We need the panel that carries twelve fibre adapters in a 10-inch, 1U rack. Take the centre of its front face as datum.

- **Rack:** M6 holes at ±118.25 and ±15.875 mm; opening 222 mm wide. The face is 254 mm wide and at most 43.65 mm high, finished.
- **Adapters:** one row at 15 mm pitch, centred, entered from the front. Bodies are 9.4 × 25.7 mm, upright, with 0.2 to 0.5 mm of total play. Ears 9.4 × 34.7 mm lie on the front face. Each has two M2 screws, 30.8 mm apart, reaching 2 mm behind that face.
- **Clips:** spring tabs catch behind the panel, 1.85 mm from the ears, and need about 0.2 mm of play.
- **Room behind:** 13.3 mm, level with the rear ports.

A 40 N push at the middle may bend it 0.5 mm; 100 N must leave no set. Indoor use; 3,000 a year.

The clips and screws set the thickness. A 1.5 mm sheet with 0.06 mm of coat a face leaves the tabs 0.23 mm, and gives M2 threads 3.75 pitches. I use DC01 steel, punched, bent, tapped and powder coated; 3,000 a year does not justify a blanking die.

Flat, it would bend over 4 mm at 40 N. Flanges top and bottom, 11.5 mm deep overall, bring that to about 0.1 mm and stay inside the 13.3 mm. They are 204 mm long to pass the opening, with round-ended reliefs where the bends stop.

Cut-outs of 9.8 × 26.2 mm become 9.68 × 26.08 mm when coated, so the bodies keep 0.28 and 0.38 mm of play. The bare height is 43.5 mm, which allows 0.075 mm of coat a face. Rack slots of 10.5 × 7 mm take up differences between posts. Threads are masked during coating.

The part in CadQuery (millimetres):

```python
"""Plate. Face at y = 0, flanges toward +y."""

import math

import cadquery as cq

WIDTH, HEIGHT, DEPTH = 254, 43.5, 11.5  # with its coat, within the 43.65 of a 1U panel
SHEET, BEND_R, CORNER_R = 1.5, 1.2, 2.5  # the sheet is tapped M2, and leaves the clips' tabs 0.35 of play
FLANGE_L = 204  # passes the rack's opening of 222
RELIEF_W, RELIEF_DEPTH = 3, 3.8
RACK_X, RACK_Z = 236.5, 31.75  # M6 holes of a 10-inch rack, 1U
SLOT_L, SLOT_W, SLOT_INSET = 10.5, 7, 0.75  # the slots reach further inward than outward
ADAPTERS, ADAPTER_PITCH, SCREW_PITCH = 12, 15, 30.8
CUTOUT_W, CUTOUT_H = 9.8, 26.2  # LC quad footprint of 9.6 x 26.2, wider for the coat
SCREW_D = 2
SLOT_X = RACK_X / 2 - SLOT_INSET

outer_r = BEND_R + SHEET
plate = (
    cq.Workplane("XZ")
    .rect(WIDTH, HEIGHT)
    .extrude(-SHEET)
    .edges("|Y")
    .fillet(CORNER_R)
    .rarray(1, HEIGHT, 1, 2)
    .rect(FLANGE_L + RELIEF_W, 2 * outer_r)
    .cutBlind(-SHEET)
    .rarray(FLANGE_L + RELIEF_W, HEIGHT, 2, 2)
    .slot2D(2 * RELIEF_DEPTH, RELIEF_W, 90)
    .cutBlind(-SHEET)
    .rarray(2 * SLOT_X, RACK_Z, 2, 2)
    .slot2D(SLOT_L, SLOT_W)
    .cutBlind(-SHEET)
    .rarray(ADAPTER_PITCH, 1, ADAPTERS, 1)
    .rect(CUTOUT_W, CUTOUT_H)
    .cutBlind(-SHEET)
    .rarray(ADAPTER_PITCH, SCREW_PITCH, ADAPTERS, 2)
    .circle(SCREW_D / 2)
    .cutBlind(-SHEET)
)

# The lower flange mirrors the upper one
bend_z = HEIGHT / 2 - outer_r
diagonal = math.sqrt(0.5)
flange = (
    cq.Workplane("YZ")
    .moveTo(0, bend_z)
    .threePointArc(
        (outer_r - outer_r * diagonal, bend_z + outer_r * diagonal),
        (outer_r, HEIGHT / 2),
    )
    .lineTo(DEPTH, HEIGHT / 2)
    .lineTo(DEPTH, HEIGHT / 2 - SHEET)
    .lineTo(outer_r, HEIGHT / 2 - SHEET)
    .threePointArc(
        (outer_r - BEND_R * diagonal, bend_z + BEND_R * diagonal),
        (SHEET, bend_z),
    )
    .close()
    .extrude(FLANGE_L / 2, both=True)
    .edges("|Z and >Y")
    .fillet(CORNER_R)
)

result = plate.union(flange).union(flange.mirror("XY"))
```
